On a turning table in a spray booth, an air cylinder and its cranks need a cover against paint on their outer side, front and top; 150 covers are needed a year. With x outward and y rearward from the table's axis and z up from its top, the drive reaches x 82, y -102 and z 105, and the table ends at x 85 and y -117. A rear wall from y 2 to 14, whose edges lie at x 83 and z 130, starts only at x 33.5 below z 74, to let a link pass, has a 15 mm hole at z 100 for the cylinder's two 4 mm air tubes, and has M3 threads in its outer edge at y 8, z 10, 66 and 120; a separate 1 mm plate closes the inner side at x 24 to 25, and an arm swings past at x 21.

Three faces are wanted, so I fold them from one 1 mm sheet of 304: the outer wall, 130 x 133 mm, with the front and the top turned in from it, each 60 mm deep. Stainless stands paint and solvent without a coating, and the inner plate can be welded straight to it.

If the front and the top ended where their bends end, they wouldn't meet: a slit about 1.8 mm wide would run along their whole 60 mm corner and let paint in onto the drive. Past the bends, both therefore run on until they meet, the top over the front's edge. The seam is TIG-welded over its full length, in the same job as the inner plate, and filler closes the 2.3 mm notch that the two bends leave at the outer wall. The weld is laid from outside, so that no bead stands in the inner plate's way.

The outside lies at x 84 and y -116, 1 mm inside the table's edge, so nothing overhangs as the table turns. Inside, the front wall clears the drive by 13 mm. The two turned-in faces stop at x 24, which leaves almost 3 mm to the swinging arm.

Rear and bottom stay open, because the table closes the bottom and the rear wall most of the rear. The cover therefore lifts straight off after its screws are out. Three 3.4 mm holes in the outer wall match the M3 threads. Three openings remain at the rear: a 2 mm slit between the rear wall and the top, the link's way beside the wall, 8.5 mm wide and 74 mm high, and the 15 mm hole, which the air tubes only partly fill. Some paint mist can enter there, but none of them is on the three sides to be covered.

The part in OpenSCAD (millimetres):

```openscad
// Head cover. Lies on its outer face, with the front toward +x.

$fn = 96;

SHEET = 1;
CORNER_GAP = 0.3;
COVER_Y = [-116, 14];
COVER_H = 133;
COVER_SCREW_Z = [10, 66, 120];
BULKHEAD_T = 12;
CLEARANCE = 3.4;  // M3
BULKHEAD_Y = COVER_Y[1] - BULKHEAD_T / 2;

deep = 84 - 24;
front = (COVER_Y[1] - COVER_Y[0]) / 2;
top = COVER_H / 2;
notch = 2 * SHEET + CORNER_GAP;
weld = 0.6 * SHEET;  // keeps the filler within the round of the bends
lap = 1;
eps = 0.01;

module block(x0, x1, y0, y1, z0, z1) {
    translate([x0, y0, z0])
        cube([x1 - x0, y1 - y0, z1 - z0]);
}

module holes(points, d, depth) {
    for (p = points)
        translate([p[0], p[1], -eps])
            cylinder(d = d, h = depth + 2 * eps);
}

function arc(centre, r, from, to, steps = $fn / 4) =
    [for (i = [0 : steps])
        let (a = from + (to - from) * i / steps)
            centre + r * [cos(a), sin(a)]];

// The section of a bent sheet: flat from -half to half, then up to the given height.
module bent_section(half, high, t) {
    centre = [half - 2 * t, 2 * t];
    polygon(concat(
        [[-half, 0]],
        arc(centre, 2 * t, -90, 0),
        [[half, high], [half - t, high]],
        arc(centre, t, 0, -90),
        [[-half, t]]
    ));
}

// A sheet on z = 0 with its right and back flanges folded up, open at the corner between them.
module pan() {
    translate([0, top - notch, 0])
        rotate([90, 0, 0])
            linear_extrude(height = 2 * top - notch)
                bent_section(front, deep, SHEET);
    translate([front - notch, 0, 0])
        rotate([90, 0, 90])
            mirror([0, 0, 1])
                linear_extrude(height = 2 * front - notch)
                    bent_section(top, deep, SHEET);
}

difference() {
    union() {
        pan();
        // past its bend, the front runs on to the top
        block(front - SHEET, front, top - notch - lap, top - SHEET, 2 * SHEET, deep);
        // and the top over the front's edge; the seam is TIG-welded
        block(front - notch - lap, front, top - SHEET, top, 2 * SHEET, deep);
        // filler in the notch between the bends
        block(front - notch, front - weld, top - notch, top - weld, weld, 2 * SHEET);
    }
    holes([for (z = COVER_SCREW_Z) [(COVER_Y[0] + COVER_Y[1]) / 2 - BULKHEAD_Y, z - COVER_H / 2]],
          CLEARANCE, SHEET);
}
```
